One strip, two jobs in a brick-built toy quadcopter. Two of them hang the control box under the frame, and two lie in the deck over the battery.

Datum: the strip's middle, at its underside. From below it takes brick studs at -16, -8, 0, 8 and 16 mm, each 4.85 mm across and 3 mm high. The level is 4 mm high and the row 8 mm wide. Under the frame, its top meets rails at ±16 mm only, whose inner faces are at ±12.1 mm. Between them lies a lithium cell, 23.5 mm wide, with its underside 5.5 mm above our datum. The cell must keep all the space below it to swell into.

The two hanging strips together carry about 24 g and a steady 2 N push from a pad. They are pressed on and pulled off by hand. 320,000 a year.

The cell decides this part. Its underside is only 1.5 mm above the strip's top face, and a brick stud is 3 mm high, so studs in the middle would run into the cell. I keep the two end studs, which enter the frame's rails, and leave the top flat between them.

Two strips share 2 N and 24 g, about 1.1 N each. At an estimated 6.5 N a stud, the two end studs hold about 13 N. A hard fall can still pull them out, and they press back in.

Underneath, all five places keep their grip: ribs on the walls and hollow pins between the studs, inside a 39.8 × 7.8 × 4 mm shell with 1.05 mm walls. It is moulded in ABS with 0.6° draft. The gate's dimple is on an end stud.

CAD program (build123d, mm):

```python
"""Deck strip."""

import functools
import math
from build123d import *

PITCH = 8
PLATE_H = 4
SIDE_PLAY = 0.1
PLATE_W = PITCH - 2 * SIDE_PLAY
BRICK_WALL, BRICK_ROOF = 1.05, 0.95
STUD_D, STUD_H, STUD_EDGE = 4.85, 3, 0.3
STUD_LAND, STUD_TOP_D = 1.6, 4.7  # a stud tapers above its land, so it is gripped only where wall and pin can give
STUD_CORE_D, STUD_CAP = 3, 1.2
RIB_GRIP, PIN_GRIP = 0.05, 0.02  # tight on a stud's diameter, most at the springy walls: 6.5 N a stud, 23 N a plate of four; a brick mould holds each to 0.01
RIB_R, PIN_R = (STUD_D - RIB_GRIP) / 2, (PITCH - STUD_D + PIN_GRIP) / 2
PIN_HOLE_D, RIB_ANGLE = 1.3, 14
LEAD_IN = 0.3
DIMPLE_D, DIMPLE_DEPTH, GATE_D = 2.4, 0.25, 1.2
DRAFT = 0.6
ON_BASE = (Align.CENTER, Align.CENTER, Align.MIN)


def row(count):
    """Stud places along x, about the middle."""
    return [((k - (count - 1) / 2) * PITCH, 0) for k in range(count)]


def turned(outline):
    """A solid of revolution about z from (radius, z) corners."""
    with BuildPart() as part:
        with BuildSketch(Plane.XZ):
            Polygon(*outline, align=None)
        revolve(axis=Axis.Z)
    return part.part


@functools.cache
def stud():
    with BuildPart() as part:
        add(turned([(0, 0), (STUD_D / 2, 0), (STUD_D / 2, STUD_LAND), (STUD_TOP_D / 2, STUD_H), (0, STUD_H)]))
        fillet(part.edges().sort_by(Axis.Z)[-1], STUD_EDGE)
    return part.part


@functools.cache
def gate_dimple():
    """The ring-shaped hollow round a pin gate, which keeps the gate's scar below the face."""
    return turned([(GATE_D / 2, 0), (GATE_D / 2 + 0.05, -DIMPLE_DEPTH), (DIMPLE_D / 2 - DIMPLE_DEPTH, -DIMPLE_DEPTH), (DIMPLE_D / 2, 0)])


@functools.cache
def grip_rib():
    """A rib on the wall at +x of a stud place."""
    with BuildPart() as part:
        with BuildSketch(Plane.XZ.rotated((0, 0, -RIB_ANGLE / 2))):
            back, top = (PLATE_W - BRICK_WALL) / 2, PLATE_H - BRICK_ROOF / 2
            Polygon((RIB_R + LEAD_IN, 0), (back, 0), (back, top), (RIB_R, top), (RIB_R, LEAD_IN), align=None)
        revolve(axis=Axis.Z, revolution_arc=RIB_ANGLE)
    return part.part


@functools.cache
def grip_pin():
    """The hollow pin between two stud places."""
    r, hole, roof = PIN_R, PIN_HOLE_D / 2, PLATE_H - BRICK_ROOF
    return turned([(hole, 0), (r - LEAD_IN, 0), (r, LEAD_IN), (r, roof + BRICK_ROOF / 2), (0, roof + BRICK_ROOF / 2), (0, roof), (hole - 0.05, roof)])


def add_studs(places, z, wall, gates=()):
    """Studs on the face at z, cored from below through a wall."""
    with Locations([(x, y, z) for x, y in places]):
        add(stud())
    with Locations([(x, y, z - wall) for x, y in places]):
        Cone(STUD_CORE_D / 2, STUD_CORE_D / 2 - 0.05, wall + STUD_H - STUD_CAP, align=ON_BASE, mode=Mode.SUBTRACT)
    for x, y in gates:
        with Locations((x, y, z + STUD_H)):
            add(gate_dimple(), mode=Mode.SUBTRACT)


def add_grips(places, z=0):
    """A pin between neighbouring stud places, and a rib on each wall beside a place."""
    spots = [Vector(x, y, z) for x, y in places]
    pins, ribs = [], []
    for k, spot in enumerate(spots):
        pins += [(spot + other) / 2 for other in spots[:k] if abs((other - spot).length - PITCH) < 0.01]
        ways = [math.degrees(math.atan2((other - spot).Y, (other - spot).X)) for other in spots if abs((other - spot).length - PITCH) < 0.01]
        if len(ways) < 3:
            ribs += [Pos(spot) * Rot(0, 0, ways[0] + turn) for turn in (90, 180, 270) if turn != 180 or len(ways) == 1]
    with Locations(pins):
        add(grip_pin())
    with Locations(ribs):
        add(grip_rib())


def plate(count, studs, gate):
    length = count * PITCH - 2 * SIDE_PLAY
    places = row(count)
    with BuildPart() as part:
        with BuildSketch():
            Rectangle(length, PLATE_W)
        extrude(amount=PLATE_H, taper=DRAFT)
        with BuildSketch():
            Rectangle(length - 2 * BRICK_WALL, PLATE_W - 2 * BRICK_WALL)
        extrude(amount=PLATE_H - BRICK_ROOF, taper=DRAFT, mode=Mode.SUBTRACT)
        add_grips(places)
        add_studs([places[k] for k in studs], PLATE_H, BRICK_ROOF, [places[gate]])
    return part.part


STRIP_1X5 = (5, (0, 4), 0)

result = plate(*STRIP_1X5)
```
